Cables rise through the middle of a robot's turning joint, and this tube keeps them apart from the gear oil round it. Heights are from the column's underside. The tube is fixed in the column's 100 mm bore, which runs from 45 up to the deck at 70, and it turns with the column, ±185°. A fixed shaft seal for 100 mm grips it between 77 and 89 below. In between, a sleeve of 108 bore spins round it at up to 525 rpm. On top sits a split cable clamp with four M6 screws at (±40, ±40), which enter 12 mm. The bundle is 41 mm thick, is drawn through plug by plug, and twists at the lower end. 300 a year.

One turned piece can be oil wall, seal track and clamp seat. I take hollow bar in C45. As supplied, at about 200 HB, it is too soft even for a lip that rubs slowly, so the outside from 76 to 90 below is induction-hardened to at least 45 HRC and then ground to size. The outside is 99.94, which slips down through the column's bore and leaves 4 mm to the spinning sleeve. Only the part within the column is larger, 100.1 mm, and presses in: that fixes the tube and closes the joint to oil.

A flange of 126 diameter and 14 thick lands on the deck and sets the height. Its four M6 threads lie outside the press diameter, so they can go right through and end on the deck.

The bore is 88, which leaves room for a plug beside cables already drawn in. The tube ends 96 below the column's underside, past the seal. There the outside tapers so the lip isn't cut during assembly, and the bore flares to 94 to ease the twisting bundle out. Taper and flare alone would still leave a sharp corner of about 110° on either side of the end face, one toward the lip and one toward the bundle. Both are rounded to 0.8 mm, which takes 1.1 of the face's 1.5 mm width.

CAD program (build123d, mm):

```python
"""Cable tube."""

from typing import NamedTuple
from build123d import *

PRESS = 0.048
PITCH = {3: 0.5, 4: 0.7, 5: 0.8, 6: 1, 8: 1.25, 10: 1.5, 12: 1.75, 16: 2, 20: 2.5, 24: 3}
UP, DOWN, RIGHT, LEFT, REAR, FRONT = (Vector(v) for v in ((0, 0, 1), (0, 0, -1), (1, 0, 0), (-1, 0, 0), (0, 1, 0), (0, -1, 0)))


class Cut(NamedTuple):
    """Like round features: their mouths, the way into the metal, and their sizes."""

    kind: str
    at: list
    way: Vector
    d: float
    depth: float
    cored: float = 0  # opening that is there before the cut
    spigot: float = 0  # pilot that a facing cut leaves standing
    thread: float = 0  # length of full thread
    pitch: float = 0
    lead: float = 0  # chamfer at the mouth


def tapped(at, way, d, thread, depth=0, pitch=0):
    """A blind thread is drilled three pitches deeper; a through thread has depth = thread."""
    pitch = pitch or PITCH[d]
    return Cut("tap", at, way, d, depth or thread + 3 * pitch, thread=thread, pitch=pitch)


def machine(cuts):
    """Takes round features out of the part that is being built."""
    tools = []
    for cut in cuts:
        r = cut.d / 2
        side = [(r + cut.lead, 0), (r, cut.lead), (r, cut.depth)] if cut.lead else [(r, 0), (r, cut.depth)]
        if 0 < cut.thread < cut.depth:
            core = round(cut.d - cut.pitch, 1) / 2
            side = [(r, 0), (r, cut.thread), (core, cut.thread), (core, cut.depth)]
        outline = Wire.make_polygon([(x, 0, z) for x, z in [(cut.spigot / 2, 0), *side, (cut.spigot / 2, cut.depth)]])
        tool = Solid.revolve(Face(outline), 360, Axis.Z)
        tools += [tool.moved(Plane(p, z_dir=cut.way).location) for p in cut.at]
    add(tools, mode=Mode.SUBTRACT)


def corners(x, y, z, centre=(0, 0)):
    return [(centre[0] + i * x, centre[1] + j * y, z) for i in (-1, 1) for j in (-1, 1)]


def half_section(profile):
    """The face of a turned outline (r, z)."""
    return Face(Wire.make_polygon([(r, 0, z) for r, z in profile]))


def flange_screws(d, z):
    return corners(d / 2 + 5, d / 2 + 5, z)


CABLE_WAY = 88
CEILING = 45
DECK = 70
TUBE_D = 100
CONDUIT_D = 70
TUBE_TOP = DECK + 14
# The seal's track, z = -90 to -76, is induction-hardened to at least 45 HRC, then ground to size
CABLE_TUBE = [(TUBE_D / 2 - 3, -96), (TUBE_D / 2 - 1.5, -96), (TUBE_D / 2 - 0.03, -92), (TUBE_D / 2 - 0.03, CEILING), (TUBE_D / 2 + PRESS, CEILING + 1),
              (TUBE_D / 2 + PRESS, DECK), (63, DECK), (63, TUBE_TOP), (CABLE_WAY / 2 + 1, TUBE_TOP), (CABLE_WAY / 2, TUBE_TOP - 1), (CABLE_WAY / 2, -88)]
CABLE_TUBE_CUTS = [tapped(flange_screws(CONDUIT_D, TUBE_TOP), DOWN, 6, TUBE_TOP - DECK, TUBE_TOP - DECK)]

with BuildPart() as tube:
    revolve(half_section(CABLE_TUBE), Axis.Z)
    fillet(tube.edges().group_by(Axis.Z)[0], 0.8)  # the seal's lip slips over the outer edge, and the bundle twists in the inner one
    machine(CABLE_TUBE_CUTS)

result = tube.part
```
